The hand of a prosthetic arm plugs into this rotating part of the wrist. Heights are from the wrist face, positive toward the hand. A 30 mm plug enters down to −3.2 mm and is held by six 4 mm balls at +3.7 mm, on a 16 mm radius. A ring from +0.4 to +7.2 mm, of 36.1 mm bore but 38.3 mm above +5.9 mm, turns 30° round the part to press them in, and must not come off toward the hand; a screw in it marks both positions. A 2 mm pin at +1.8 mm keys the plug and stops the ring. Below, a bearing of 25 mm bore fills −14 to −6 mm, under a fixed 38 mm bore; a gear on a 12 mm slipping ring follows, down to −18.3 mm, and must be kept on. A fixed 5.5 mm post passes up the axis, and the space ends at −21.1 mm. Loads are 24 N m of tilting and 0.95 N m of twist; 150 a year.

Balls press on small spots and the ring rubs round the outside, so the surface must be hard and the core tough: 16MnCr5, turned, case-hardened and ground at the bearing seat.

The cup has a 30 mm bore and is 36 mm outside, which leaves a 3 mm wall and 1 mm to the fixed bore. Six holes of 4.1 mm are drilled from outside to a depth of 2.9 mm. Only the drill's point breaks through, so each ball reaches the plug but can't fall inward. A 38 mm flange at the top keeps the ring on. Two shallow 2.5 mm seats, 30° apart, take the ring's screw when locked and when open.

Below the cup a 28 mm shoulder meets the bearing's inner ring, and the seat is 25.01 mm for a light press. The 12 mm spigot carries the gear's slipping ring and has a groove for a circlip. Its 8 mm bore clears the post by 1.25 mm. Inside corners are eased for the quench at the spigot's root, under the cup and at its floor. At the bearing's shoulder and under the flange a sharp corner could start a crack in the quench, so each has a 0.2 mm radius. The first lies in an undercut, 0.3 mm deep over the seat's last 1.3 mm, which keeps it clear of the bearing and lets the grinding wheel run out. The ring's inner edge is broken by 0.2 mm to clear the second.

CAD program (CadQuery, mm):

```python
"""Wrist socket."""

import math
import cadquery as cq

RUN = 0.04


def sin(degrees):
    return math.sin(math.radians(degrees))


def cos(degrees):
    return math.cos(math.radians(degrees))


def polar(radius, angle):
    return radius * cos(angle), radius * sin(angle)


def stepped(z, *steps, edge=0.2):
    """Corners (diameter, z) of a turned outline from z through steps (diameter, up to z), with its edges broken."""
    points = []
    for k, (d, end) in enumerate(steps):
        low, high = (min(edge, (d - steps[n][0]) / 2 - 0.25) if 0 <= n < len(steps) else edge for n in (k - 1, k + 1))
        low, high = (low, high) if end - z > 0.7 else (0, 0)
        points += [(d - 2 * low, z), (d, z + low)] if low > 0.09 else [(d, z)]
        points += [(d, end - high), (d - 2 * high, end)] if high > 0.09 else [(d, end)]
        z = end
    return [(round(d, 3), round(z, 3)) for d, z in points]


WRIST_BEARING = (25, 41, 8, 30.6)
BEARING_Z = -14
BEARING_TOP = BEARING_Z + WRIST_BEARING[2]  # a four-point bearing takes the hand's tilting moment
WRIST_TEETH = (-18.3, -15.1)
PLUG_D = 30
PLUG_SEAT = -3.2
BALLS = 6
BALL_D = 4
BALL_Z = 3.7
SPIGOT = (12, -20.8)
CIRCLIP = (11.5, 1)
ROTOR_D = 36
ROTOR_FLANGE = (38, 6, 7.2)
KEY_WAY = 45
KEY_Z = 1.8
KEY_PIN = (2, 6)
SEAT_RELIEF = (24.41, -7)  # undercut between the bearing's ground seat and its shoulder: diameter of the floor, and where it begins
QUENCH_ROUND = 0.2  # radius of the inside corners at the bearing's shoulder and under the flange
ROTOR = [
    *stepped(
        SPIGOT[1],
        (SPIGOT[0] - RUN, WRIST_TEETH[0] - CIRCLIP[1] - 0.1),
        (CIRCLIP[0], WRIST_TEETH[0]),
        (SPIGOT[0] - RUN, BEARING_Z),
        edge=0.3,
    )[:-1],
    (SPIGOT[0] + 0.6, BEARING_Z),
    *stepped(BEARING_Z, (WRIST_BEARING[0] + 0.01, SEAT_RELIEF[1]), edge=0.3),
    (SEAT_RELIEF[0], BEARING_TOP),
    (28, BEARING_TOP),
    (28, -5.7),
    (29.4, -5),
    *stepped(-5, (ROTOR_D, ROTOR_FLANGE[1]), (ROTOR_FLANGE[0], ROTOR_FLANGE[2]), edge=0.3),
]  # the inside corners at the spigot's root and under the cup are eased for the quench
ROTOR_BORE = [
    (8.6, SPIGOT[1]),
    (8, SPIGOT[1] + 0.3),
    (8, PLUG_SEAT - 0.3),
    (8.6, PLUG_SEAT),
    (PLUG_D - 1.4, PLUG_SEAT),
    (PLUG_D, PLUG_SEAT + 0.7),
    (PLUG_D, 6.9),
    (PLUG_D + 0.6, 7.2),
]
RELEASE_TURN = 30
THUMB_SCREW_WAY = 225
THUMB_SCREW_SEAT = 0.9


def turned(corners):
    """Solid of revolution about Z from corners (diameter, z)."""
    return cq.Workplane("XZ").polyline([(d / 2, z) for d, z in corners]).close().revolve(360, (0, 0, 0), (0, 1, 0))


def drilled(body, *bores):
    """Takes radial holes (way, z, diameter, depth) out of the rotor's side, each with its drill point."""
    for way, z, d, depth in bores:
        drill = turned([(0, 0.5), (d, 0.5), (d, -depth), (0, -depth - 0.3 * d)])
        seat = cq.Plane(origin=(*polar(ROTOR_D / 2, way), z), normal=(*polar(1, way), 0))
        body = body.cut(cq.Workplane(obj=drill.val().moved(seat.location)))
    return body


BALL_WAYS = [k * 360 / BALLS for k in range(BALLS)]
KEY_SEAT = (KEY_WAY, KEY_Z, KEY_PIN[0], 4)  # its spring pin keys the plug inside, and stops the lock ring outside
ROTOR_BORES = (
    [(a, BALL_Z, BALL_D + 0.1, 2.9) for a in BALL_WAYS]  # the drill's point keeps each ball in
    + [(a, BALL_Z, 2.5, THUMB_SCREW_SEAT - 0.06) for a in (THUMB_SCREW_WAY, THUMB_SCREW_WAY - RELEASE_TURN)]  # the thumb screw's seats, locked and open
    + [KEY_SEAT]
)

socket = turned(ROTOR + ROTOR_BORE[::-1])
for d, z in ((SEAT_RELIEF[0], BEARING_TOP), (ROTOR_D, ROTOR_FLANGE[1])):
    socket = (
        socket.edges("%CIRCLE")
        .filter(lambda e: abs(e.radius() - d / 2) < 0.001 and abs(e.Center().z - z) < 0.001)
        .fillet(QUENCH_ROUND)
    )

result = drilled(socket, *ROTOR_BORES)
```
